- Link at an exoskeleton's left hip; holds the drive that swings the thigh.
- Datum: hip axis on the inboard face; x up, y rearward, z inboard.
- Reducer at (0, 0): body 90 mm, 27.5 deep; twelve M4 on 102 mm.
- Motor at (0, 98.8), belt-coupled outboard: stator 70 mm, stack z = -19.5 to -1.5; bearing 19 x 5 at z = -26.5.
- Support: two legs on the inboard face, y = 145 to 162 and 238 to 255, ending at x = -86; four M8 at x = -53 and -75, y = 153.5 and 246.5.
- Bearing housing above: round, radius 68 mm about an upright axis at y = 200, z = 27, on which this link swings 15° either way; down to x = -40, and eased by 4 mm in front above x = -18.
- Circuit board, 68 mm round, needs cooling; cables arrive inboard at (-82, 200).
- Hip pad: M4 at (-48, 104) and (-73, 138).
- Also inboard: motor cap, four M3 on 82 mm round the motor; encoder reader, M2.5 at (28.2, 57.3) and (40.0, 49.8).
- Outboard: belt tensioner, M4 at (-25.8, 53.5); cable bridge, M3 at (0, 51) and (0, 59); cover, M4 opposite the hip pad's.
- Loads: 217 N m from the drive, 480 N m at the support.
- 50 a year.

The belt needs parallel axes at a true distance, so the seats of reducer, stator and bearing are bored in one set-up. The link is 7075-T6 plate, 27.5 mm thick, just the depth of the reducer's body. Between the two large seats 18.8 mm of metal remains.

The rear part stays below x = -42, which clears the housing above by 2 mm. The wall round the motor passes the housing's front by 1.7 mm. The support's legs stand in pockets 2 mm deep, on a ledge at x = -86 that takes the vertical load. The four M8 screws hold 4 × 22 kN × 0.15 × 48 mm = 630 N m by friction, against 480.

The board lies in a 71 mm pocket from the outboard side, round the point where the cables arrive, with a 22 mm hole for them. The 7 mm web left behind it spreads the heat. Three lugs, 0.8 mm high, set how far a thermal pad is squeezed.

The model, in CadQuery:

```python
"""Left hip carrier."""

import math
import cadquery as cq

SWIVEL_Y = 200
CLEAR = {2.5: 2.9, 3: 3.4, 4: 4.5, 5: 5.5, 6: 6.6, 8: 9}  # ISO 273 clearance holes
LEAD_IN, SLIP = 0.4, 0.04  # chamfer of a seat; play of a pilot or a bonded seat
LARGE_OD, LARGE_PCD, LARGE_FLANGE_M, LARGE_BODY, LARGE_DEPTH = 115, 102, 4, 90, 27.5
SMALL_OUT = 19
FLANGE_BOLTS = 12
STATOR = 70
WINDING = 66
WINDING_H = 5
CARRIER = LARGE_DEPTH  # thickness of a link that carries the drive
MOTOR_Y, STACK_Z = 98.8, -19.5
BEARING_W = 5
BEARING_LIP = 16
BEARING_SEAT = 18.99
FRONT_BEARING_Z = -26.5
CAP_EARS = 41
IDLER = (25.8, 52)
ECCENTRIC = 1.5
BRIDGE_BOLTS = ((0, 51), (0, 59))
READER_AT, READER_R, READER_BOLTS = 32.5, 63.5, 7
BOARD_D = 68
BOARD_HOLE = 22
BOARD_BOLTS = 30
BOARD_Z = -7
LUG_H = 0.8
HIP_BEARING_WIDTH = 16
COUPLING_Z = 26.5  # upper face of the bearing's hub, measured down from the flange seat of the reducer above
HUB_LIP_T = 5
HIP_BEARING_Z = COUPLING_Z + HUB_LIP_T
HIP_FACE = HIP_BEARING_Z + HIP_BEARING_WIDTH
HIP_BOARD, HIP_POSTS, HIP_END, HIP_TOP = (-82, 200), ((-48, 104), (-73, 138)), 258, -42
HIP_THROAT = (-139, 96)
SHELF_Z = SMALL_OUT - HIP_FACE
SHELF_T = 57.5
SHELF_LEG = (38, 55)
SHELF_BOLTS = (24.5, 46.5)
SHELF_SEAT = 2
SEAM = 0.5


def polar(r, angle, x=0, y=0):
    return x + r * math.cos(math.radians(angle)), y + r * math.sin(math.radians(angle))


def circle_of(r, count, start=0, x=0, y=0):
    return [polar(r, start + 360 * k / count, x, y) for k in range(count)]


def wrap(circles, z):
    """The outline of a band laid anticlockwise round circles (x, y, radius); a negative radius is a hollow bend."""
    normals = [math.degrees(math.atan2(b[1] - a[1], b[0] - a[0]) - math.acos((a[2] - b[2]) / math.dist(a[:2], b[:2])))
               for a, b in zip(circles, circles[1:] + circles[:1])]
    x, y, r = circles[0]
    outline = cq.Workplane("XY", origin=(0, 0, z)).moveTo(*polar(r, normals[-1], x, y))
    for k, (x, y, r) in enumerate(circles):
        before, after, (u, v, q) = normals[k - 1], normals[k], circles[(k + 1) % len(circles)]
        swing = (after - before) % 360 if r > 0 else -((before - after) % 360)
        outline = outline.threePointArc(polar(r, before + swing / 2, x, y), polar(r, after, x, y))
        outline = outline.lineTo(*polar(q, after, u, v))
    return outline.close()


def oblong(x0, x1, y0, y1, r, z0, z1):
    """A block with rounded upright edges."""
    return (
        cq.Workplane("XY", origin=(x0, y0, z0))
        .box(x1 - x0, y1 - y0, z1 - z0, centered=False)
        .edges("|Z").fillet(r)
    )


def holes(spots, d, z0, z1):
    return cq.Workplane("XY", origin=(0, 0, z0)).pushPoints(spots).circle(d / 2).extrude(z1 - z0)


def seat(d, mouth, floor, y=0):
    """A fitted bore with a lead-in at its mouth."""
    return (
        cq.Workplane("XZ")
        .polyline([(0, mouth), (d / 2 + LEAD_IN, mouth), (d / 2, mouth - LEAD_IN), (d / 2, floor), (0, floor)])
        .close()
        .revolve(360, (0, 0), (0, 1))
        .translate((0, y, 0))
    )


def flange_bolts():
    return circle_of(LARGE_PCD / 2, FLANGE_BOLTS, 180 / FLANGE_BOLTS)


def reader_bolts():
    return [(READER_R, -READER_BOLTS), (READER_R, READER_BOLTS)]


def cap_bolts():
    return circle_of(CAP_EARS, 4, 45, 0, MOTOR_Y)


BOARD_POCKET = BOARD_D + 3


def board_floor():
    """The floor of a board's pocket, between its three lugs."""
    r, half = BOARD_POCKET / 2, 3
    floor = cq.Workplane("XY").circle(r).extrude(LUG_H)
    lug = oblong(BOARD_BOLTS - half, BOARD_D, -half, half, half - 0.2, 0, LUG_H)
    for a in (0, 120, 240):
        floor = floor.cut(lug.rotate((0, 0, 0), (0, 0, 1), a))
    return (
        floor.edges("|Z")
        .filter(lambda e: math.hypot(e.Center().x, e.Center().y) > r - 0.1)
        .fillet(3.5)
    )


def drive_seats(link, hand):
    """What a link has for one large drive; the tensioner stands on the side of x = hand."""
    turn = 90 + hand * READER_AT
    winding = (
        cq.Workplane("XY", origin=(0, MOTOR_Y, STACK_Z - WINDING_H - 0.5))
        .circle(WINDING / 2 + 0.4).circle(13)
        .extrude(WINDING_H + 0.5 - STACK_Z)
    )
    return (
        link
        .cut(seat(LARGE_BODY, 0, -CARRIER))
        .cut(holes(flange_bolts(), LARGE_FLANGE_M, -9, 0).rotate((0, 0, 0), (0, 0, 1), turn))
        .cut(holes(reader_bolts(), 2.5, -7, 0).rotate((0, 0, 0), (0, 0, 1), turn))
        .cut(holes([(hand * IDLER[0], IDLER[1] + ECCENTRIC)], 4, -CARRIER, 9 - CARRIER))
        .cut(holes(BRIDGE_BOLTS, 3, -CARRIER, 7 - CARRIER))
        .cut(seat(STATOR + SLIP, 0, STACK_Z, MOTOR_Y))
        .cut(holes([(0, MOTOR_Y)], WINDING + 0.8, FRONT_BEARING_Z + BEARING_W, 0))
        .cut(winding)
        .cut(seat(BEARING_SEAT, FRONT_BEARING_Z + BEARING_W, FRONT_BEARING_Z, MOTOR_Y))
        .cut(holes([(0, MOTOR_Y)], BEARING_LIP, -CARRIER, 0))
        .cut(holes(cap_bolts(), 3, -8.5, 0))
    )


def board_seat(link, spot):
    """A board's pocket, open to the underside of the link."""
    floor = board_floor().rotate((0, 0, 0), (0, 1, 0), 180).translate((*spot, BOARD_Z))
    return (
        link
        .cut(holes([spot], BOARD_POCKET, -CARRIER, BOARD_Z - LUG_H))
        .cut(floor)
        .cut(holes([spot], BOARD_HOLE, BOARD_Z, 0))
        .cut(holes(circle_of(BOARD_BOLTS, 3, 180, *spot), 3, BOARD_Z - LUG_H, 0))
    )


SHELF_HOLES = [(SHELF_Z - down, SWIVEL_Y + side * sum(SHELF_LEG) / 2) for side in (-1, 1) for down in SHELF_BOLTS]


def make_left_hip_carrier():
    """x is up and y to the rear."""
    (inner, outer), ledge = SHELF_LEG, SHELF_Z - SHELF_T
    front = SWIVEL_Y - outer - SEAM
    carrier = wrap([(0, 0, LARGE_OD / 2), (*polar(CAP_EARS, 45, 0, MOTOR_Y), 6), (0, MOTOR_Y, 40), (HIP_TOP + 6, MOTOR_Y + 39, -6), (HIP_TOP - 6, HIP_END - 6, 6),
                    (ledge + 2, HIP_END - 10, 10), (HIP_BOARD[0], HIP_BOARD[1] + 4, 41), (*HIP_THROAT, -60)], -CARRIER).extrude(CARRIER)
    carrier = drive_seats(carrier, -1)
    carrier = board_seat(carrier, HIP_BOARD)
    return (
        carrier
        # the support's legs
        .cut(oblong(ledge, 0, front, SWIVEL_Y - inner + 4, 3.5, -SHELF_SEAT, 0))
        .cut(oblong(ledge, 0, SWIVEL_Y + inner - 4, HIP_END + 9, 3.5, -SHELF_SEAT, 0))
        # corner relief
        .cut(oblong(ledge - 3.5, ledge + 9, front, front + 8, 3.5, -SHELF_SEAT, 0))
        .cut(holes(SHELF_HOLES, CLEAR[8], -CARRIER, 0))
        .cut(holes(HIP_POSTS, 4, -CARRIER, 9 - CARRIER))
        .cut(holes(HIP_POSTS, 4, -9, 0))
    )


result = make_left_hip_carrier()
```
